The moving top of a small linear stage carries a fixture or the next stage, with up to 88 N and 10 N m on it. All sizes are in mm from the centre of the stage's underside, x along the travel; the top face lies at z 20.6.

On top, the next piece takes M6 at (0, ±12.5) and 3.175 dowels at (±20.3, 0); fixtures use M6 at 25 pitch. With the carriage centred, a key and the 10 mm heads of two screws at (±12.5, 0) must pass through from above.

Two hard rails, 50 long and 6.8 high, hang from z 13.5 with backs at y ±25 and M2.5 threads at x 0 and ±19, y ±22.6. The +y rail is pressed inward at z 10.1 through a 0.5 strip. Springs below reach z 13.05, the fixed base z 7.3 in the middle and z 5.8 under the carriage's sides.

End plates, 5.1 thick, meet it at x ±25.4: M2.5 at y ±27.6, z 9.3 and 15.1. An M3 lock screw enters the −y side at x 0, z 15.5. Make 900 yearly.

I mill an inverted channel from 6061-T6 and anodise it black. Both rail seats and the top face then belong to one piece.

The roof is 7.1 mm thick, from z 13.5 to 20.6, which gives the seven M6 holes seven full threads and clears the springs by 0.45 mm. Two 10.5 mm holes let the base screws through. The rail screws' heads sit 2.8 mm deep, below the working face.

The channel runs from y −25 to +25.7. The extra 0.7 mm takes the strip and leaves the rail 0.2 mm to move. Three M3 threads at x 0 and ±15.2 go through the 4.7 mm wall there, level with the balls.

At both ends the top 2.6 mm overhangs by 5.1 mm and covers the end plates, so the working face stays 61 mm long. The skirts end at z 6.3, 0.5 mm above the base.

The part in CadQuery (millimetres):

```python
"""Carriage."""

import cadquery as cq

PITCH = {2: 0.4, 2.5: 0.45, 3: 0.5, 6: 1.0}
CLEAR = {2: 2.2, 2.5: 2.9, 3: 3.4, 6: 6.6}
CBORE = {2: 4.0, 2.5: 4.8, 6: 10.5}
BREAK = 0.3  # broken edges
SIDE = 61.0
HALF = SIDE / 2
HEIGHT = 20.6
GRID = 25.0  # metric optical table, M6
G = GRID / 2
DOWEL_AT = 20.3
DOWEL_HOLE, DOWEL_DEEP = 3.2, 3.3  # a slip fit, depth
SIDE_PITCH = 15.2
SIDE_X = (-SIDE_PITCH, 0, SIDE_PITCH)
SIDE_DEEP = 4.7
ALONG = [(-G, 0), (G, 0)]
DOWELS_ALONG = [(-DOWEL_AT, 0), (DOWEL_AT, 0)]
BALL_Z = 10.1
STRIP_ROOM = 0.7
CAR_W = 60.8
CAR_LOW, ROOF, LIP = 6.3, 13.5, 18.0
CHANNEL_Y = 25.0
CAR_SIDE_Z = 15.5
ACCESS_D = CBORE[6]
CAR_TAPPED = [(0, 0), *[(x, y) for x in (-G, 0, G) for y in (-G, G)]]
OUTER_PITCH, OUTER_Y, OUTER_SEAT = 19.0, 22.6, 17.8
OUTER_X = (-OUTER_PITCH, 0, OUTER_PITCH)
OUTER_SCREWS = [(x, y) for x in OUTER_X for y in (-OUTER_Y, OUTER_Y)]
END_T = 5.1
END_X = HALF - END_T
END_SCREWS = [(y, z) for y in (-27.6, 27.6) for z in (9.3, 15.1)]
END_DEEP = 4.5
UP = (True, True, False)


def drill(body, face, spots, d, depth):
    """Holes of one size, from their mouths on a face that looks outward."""
    return body.copyWorkplane(cq.Workplane(face)).pushPoints(spots).hole(d, depth)


def tap_room(d):
    """The drill runs this far past the end of a blind thread."""
    return 1.6 * PITCH[d]


def blind_thread(body, face, spots, d, depth):
    body = drill(body, face, spots, d, depth)
    return drill(body, face, spots, d - PITCH[d], depth + tap_room(d))


def side_face(way):
    return cq.Plane(origin=(0, way * CAR_W / 2, 0), xDir=(-way, 0, 0), normal=(0, way, 0))


def end_face(way):
    return cq.Plane(origin=(way * END_X, 0, 0), xDir=(0, way, 0), normal=(way, 0, 0))


channel = (
    cq.Workplane("XY")
    .box(SIDE, 2 * CHANNEL_Y + STRIP_ROOM, ROOF, centered=UP)
    .translate((0, STRIP_ROOM / 2, 0))
)

carriage = (
    cq.Workplane("XY", origin=(0, 0, LIP))
    .box(SIDE, CAR_W, HEIGHT - LIP, centered=UP)
    .union(
        cq.Workplane("XY", origin=(0, 0, CAR_LOW))
        .box(2 * END_X, CAR_W, LIP - CAR_LOW, centered=UP)
    )
    .faces(">Z")
    .edges()
    .chamfer(BREAK)
    .cut(channel)
)

top = cq.Plane(origin=(0, 0, HEIGHT), xDir=(1, 0, 0), normal=(0, 0, 1))
carriage = drill(carriage, top, CAR_TAPPED, 6, HEIGHT - ROOF)  # M6 on the 25 mm optical grid
carriage = drill(carriage, top, ALONG, ACCESS_D, HEIGHT - ROOF)
carriage = drill(carriage, top, DOWELS_ALONG, DOWEL_HOLE, DOWEL_DEEP)
carriage = (
    carriage.copyWorkplane(cq.Workplane(top))
    .pushPoints(OUTER_SCREWS)
    .cboreHole(CLEAR[2.5], CBORE[2.5], HEIGHT - OUTER_SEAT, HEIGHT - ROOF)
)
for way in (-1, 1):
    carriage = blind_thread(
        carriage, side_face(way), [(x, CAR_SIDE_Z) for x in SIDE_X], 3, SIDE_DEEP
    )
    carriage = blind_thread(carriage, end_face(way), END_SCREWS, 2.5, END_DEEP)
carriage = drill(
    carriage, side_face(1), [(x, BALL_Z) for x in SIDE_X], 3, CAR_W / 2 - CHANNEL_Y
)

result = carriage
```
